A robot's battery pack, 70 long, 56 wide and 20 mm high and 150 g in weight, needs a seat from which it can be drawn out rearward without tools. The seat stands on a cross tube 30 mm wide, and the middle of that tube's top face is the datum. M3 threads lie 5.7 mm ahead and behind, 40.7 mm to each side. The pack's middle belongs 10 mm behind the datum, and a deck hangs 30 mm above. A strap 20 mm wide, 28 mm behind the datum, goes round pack and seat. The part also holds a fuse holder with a 12 mm threaded body, lying lengthwise 45 mm to the left and 15 mm up, its cap facing rearward. 100 a year.

The pack weighs 1.5 N, so stiffness in handling matters more than strength: 1.5 mm 5052-H32, laser-cut, bent and anodised.

Lips at front and rear stop the pack from sliding. They are 7 mm high outside, 5.5 above the floor. Pack and floor take 21.5 of the 30 mm under the deck, so 8.5 mm remain to lift the pack over the rear lip. The lips stand 71 mm apart inside, 1 mm more than the pack. The sides are open, and the strap holds the pack there.

The tray is 74 mm long on a 30 mm tube, so it overhangs at the rear, and the strap passes beneath it there. Ears 26 mm long and 92 mm across reach the four threads beside the pack, so the screws stay accessible.

The rear lip runs on to the left and rises into a round tab, 18 mm wide with a 12.2 mm hole. That holds the fuse beside the pack without another bracket. An 8 mm foot under it stiffens the run.

CAD program (build123d, mm):

```python
"""Battery tray. Its rear lip runs on to the left, into a tab for the fuse holder.

The origin is in the tray's underside, below the pack's middle: 10 mm behind the middle of the cross tube's top face. x points to the rear, y to the right, z up.
"""

import math
from build123d import *

TUBE = 30
RAIL_L = 210
WIDTH = 160
RAIL_Z = 102
MAST_X = 45
ROSE_R = 8
CLEAR = 3.4  # clearance hole for M3
HALF = TUBE / 2
INNER_Y = WIDTH / 2 - TUBE
RAIL_TOP = RAIL_Z + HALF
ROSE_DIAG = ROSE_R * math.cos(math.radians(45))
CROSS_X = (MAST_X, RAIL_L - MAST_X)
CROSS_ROSE = INNER_Y - HALF
SIDES = (-1, 1)
BATTERY = (70, 56, 20)  # three 18650 cells
BATTERY_X = 175  # it is lifted over the tray's lip and drawn out at the rear, to be charged off the robot
TRAY_T = 1.5
TRAY_L = BATTERY[0] + 1 + 2 * TRAY_T
TRAY_LIP = 7
TRAY_EARS = 92
FUSE_AT = (BATTERY_X + TRAY_L / 2, -45, 132)  # in a tab of the tray's rear lip
FUSE_TAB = (18, 8)  # wide, and its foot
X = Vector(1, 0, 0)
Y = Vector(0, 1, 0)


def holes(points, d=CLEAR):
    with BuildSketch() as sketch:
        with Locations(*points):
            Circle(d / 2)
    return sketch.sketch


def angle_section(a, b, t, radius=0):
    """Legs a along x and b along y, the outer corner at the origin; with a radius, it is bent from sheet."""
    with BuildSketch() as sketch:
        Polygon((0, 0), (a, 0), (a, t), (t, t), (t, b), (0, b), align=None)
        if radius:
            fillet(sketch.vertices().sort_by_distance((0, 0))[0], radius + t)
            fillet(sketch.vertices().sort_by_distance((t, t))[0], radius)
    return sketch.sketch


def channel_section(web, legs, t, radius):
    """A bent U: its web lies on the x axis, its legs rise along y."""
    with BuildSketch() as sketch:
        Rectangle(web, legs, align=(Align.CENTER, Align.MIN))
        fillet(sketch.vertices().group_by(Axis.Y)[0], radius + t)
        with Locations((0, t + legs)):
            RectangleRounded(web - 2 * t, 2 * legs, radius, mode=Mode.SUBTRACT)
    return sketch.sketch


TRAY_BOLTS = [(CROSS_X[1] + i * ROSE_DIAG, s * (CROSS_ROSE + ROSE_DIAG)) for s in SIDES for i in SIDES]

(wide, foot), y, z = FUSE_TAB, FUSE_AT[1], FUSE_AT[2] - RAIL_TOP
with BuildPart() as tray:
    extrude(Plane.XZ * channel_section(TRAY_L, TRAY_LIP, TRAY_T, TRAY_T), BATTERY[1] / 2, both=True)
    extrude(Plane((TRAY_L / 2, 0, 0), x_dir=-X, z_dir=Y) * angle_section(foot, TRAY_LIP, TRAY_T, TRAY_T), y - wide / 2)
    with BuildSketch(Plane.YZ.offset(TRAY_L / 2)):
        with Locations((y, z)):
            Circle(wide / 2)
            Rectangle(wide, z - TRAY_LIP, align=(Align.CENTER, Align.MAX))
            Circle(12.2 / 2, mode=Mode.SUBTRACT)
    extrude(amount=-TRAY_T)
    with BuildSketch():
        with Locations((CROSS_X[1] - BATTERY_X, 0)):
            RectangleRounded(TUBE - 4, TRAY_EARS, 3)
        add(holes([(x - BATTERY_X, y) for x, y in TRAY_BOLTS]), mode=Mode.SUBTRACT)
    extrude(amount=TRAY_T)

result = tray.part
```
